A copper-alloy contact leaf in a fuse cutout needs help to keep its grip. Your part lies against its outer side and supplies over half of the jaw's force of about 28 N.

Datum: the terminal's front face, the jaws' centre plane and the clamp's height. The leaf is 0.76 mm thick, with a flange on the terminal held by an M6 bolt 17 mm aside. A hood pad clamps the flanges. The leaf then runs forward with its inner face 5 mm from the centre plane. From 73 mm out it closes at 20° to 3 mm, then turns outward at 35°. From 4.6 mm past that corner the flare runs 25 mm, and rises 3.5 mm on the way. A 3 mm rivet joins both plies 17 mm along the flare, 13 mm above clamp height. The leaf's neck is 19 mm high, upward from clamp height. A 13 mm wide band round both jaws starts 48 mm out; its folded tabs pass just under the neck and must not slip. A tooth on the leaf's top edge, 61.5 mm out, stops the band from sliding forward. Outdoors, no current. 20,000 a year.

Since the spring carries no current, I can choose it for stiffness alone. Stainless 301 is about 190 GPa against some 138 for the copper alloy. In the same 0.76 mm gauge it therefore gives over half of the force.

It must bend with the leaf, so it follows the leaf's outer face through the flange, the waist and the flare. The inside radius at the root is 4.6 mm, about six thicknesses, which hard strip will take. The flare's corners are rounded like a tongue.

The root is 30 mm high, where bending is greatest, and keeps about that height up to the band, where it steps down to the 19 mm neck. Under the neck a small barb leaves a 3.5 mm slot, in which the band's tab can neither drop nor slide back. The slot is open to the front; there the leaf's tooth holds the band.

One 6.6 mm hole takes the bolt and one 3.1 mm hole the rivet. The part is stamped from hard strip, with the jaw set 8° inward when free, so that it presses once the nose is in. Tumbling removes burrs, and passivating finishes it.

The part in OpenSCAD (millimetres):

```openscad
// Near backing spring, on the -y side, drawn as it sits with the nose in, without its 8 degree set.
// The origin lies 48.04 mm behind the terminal's front face, on the jaws' centre plane and at the clamp's height; x runs forward, z up.

$fn = 96;
eps = 0.01;

PLATE = 3.04;
PLATE_R = 3.5;
SHEET = 1.52;
SHEET_R = 1.6;
LEAF = 0.76;
LEAF_R = 4.6;
M6_HOLE = 6.6;
SADDLE_X = 45;
STRAP_X = SADDLE_X + PLATE;
HOOD_W = 50;
HORN_X = 164;
BOLT_Y = 17;
JAW_ROOT_H = 30;
JAW_NECK_Z = 0;
JAW_NECK_H = 19;
JAW_TAPER = 4.5;
JAW_Y = 5;
WAIST_X = 121;
WAIST_Y = 3;
WAIST_ANGLE = 20;
FLARE_L = 25;
FLARE_ANGLE = 35;
JAW_RISE = 3.5;
JAW_TIP_R = 8.5;
TIP_RIVET_BACK = 8;
BAND_X = 96;
RIVET_HOLE = 3.1;
OUTLINE_R = 0.8;
BEND_STEPS = 24;

function polar(length, angle) = length * [cos(angle), sin(angle)];

HOOD_X = STRAP_X + 2 * LEAF;
WAIST = [WAIST_X + (JAW_Y - WAIST_Y) / tan(WAIST_ANGLE), WAIST_Y];
FLARE_ROOT = WAIST + polar(LEAF_R, FLARE_ANGLE);

root = JAW_ROOT_H / 2;
low = JAW_NECK_Z;
high = JAW_NECK_Z + JAW_NECK_H;
start = HOOD_X + PLATE + PLATE_R;
slit = low - SHEET - SHEET_R - 0.4;

// Arc around the corner "at" between two headings, shifted to the left of the run.
function bend(at, from, to, shift) =
    let (
        turn = sign(to - from),
        r = LEAF_R + (turn > 0 ? 2 * LEAF : 0),
        centre = at - polar(r * tan(abs(to - from) / 2), from) + polar(turn * r, from + 90)
    )
    [for (i = [0:BEND_STEPS])
        centre + polar(turn * r - shift, from + (to - from) * i / BEND_STEPS - 90)];

// The run from the strap to the flare, shifted to its left.
function run(shift) = concat(
    [[STRAP_X + shift, HOOD_W / 2]],
    bend([STRAP_X, JAW_Y], -90, 0, shift),
    bend([WAIST_X, JAW_Y], 0, -WAIST_ANGLE, shift),
    bend(WAIST, -WAIST_ANGLE, FLARE_ANGLE, shift),
    [FLARE_ROOT + polar(shift, FLARE_ANGLE + 90)]
);

function reversed(points) = [for (i = [len(points) - 1:-1:0]) points[i]];

module strip() {
    polygon(concat(run(LEAF), reversed(run(2 * LEAF))));
}

module outline() {
    offset(r = -OUTLINE_R) offset(delta = OUTLINE_R)
        offset(r = OUTLINE_R) offset(delta = -OUTLINE_R)
            polygon([
                [0, -root], [start, -root], [BAND_X - 2, JAW_TAPER - root],
                [BAND_X + 6, slit], [BAND_X, slit], [BAND_X, low],
                [HORN_X, low], [HORN_X, high], [BAND_X, high],
                [start, root], [0, root]
            ]);
}

module flare() {
    hull() {
        offset(r = JAW_TIP_R) offset(delta = -JAW_TIP_R)
            polygon([[0, low], [FLARE_L, low + JAW_RISE], [FLARE_L, high + JAW_RISE], [0, high]]);
        translate([-eps, low])
            square([eps, JAW_NECK_H]);
    }
}

module at_flare() {
    translate([FLARE_ROOT.x, FLARE_ROOT.y, 0])
        rotate([0, 0, FLARE_ANGLE])
            children();
}

mirror([0, 1, 0])
difference() {
    union() {
        intersection() {
            linear_extrude(2 * JAW_ROOT_H, center = true)
                strip();
            rotate([90, 0, 0])
                linear_extrude(2 * HOOD_W, center = true)
                    outline();
        }
        at_flare()
            translate([0, 2 * LEAF, 0])
                rotate([90, 0, 0])
                    linear_extrude(LEAF)
                        flare();
    }
    translate([STRAP_X, BOLT_Y, 0])
        rotate([0, 90, 0])
            cylinder(d = M6_HOLE, h = PLATE);
    at_flare()
        translate([FLARE_L - TIP_RIVET_BACK, 0, JAW_NECK_Z + JAW_NECK_H / 2 + JAW_RISE])
            rotate([-90, 0, 0])
                cylinder(d = RIVET_HOLE, h = PLATE);
}
```
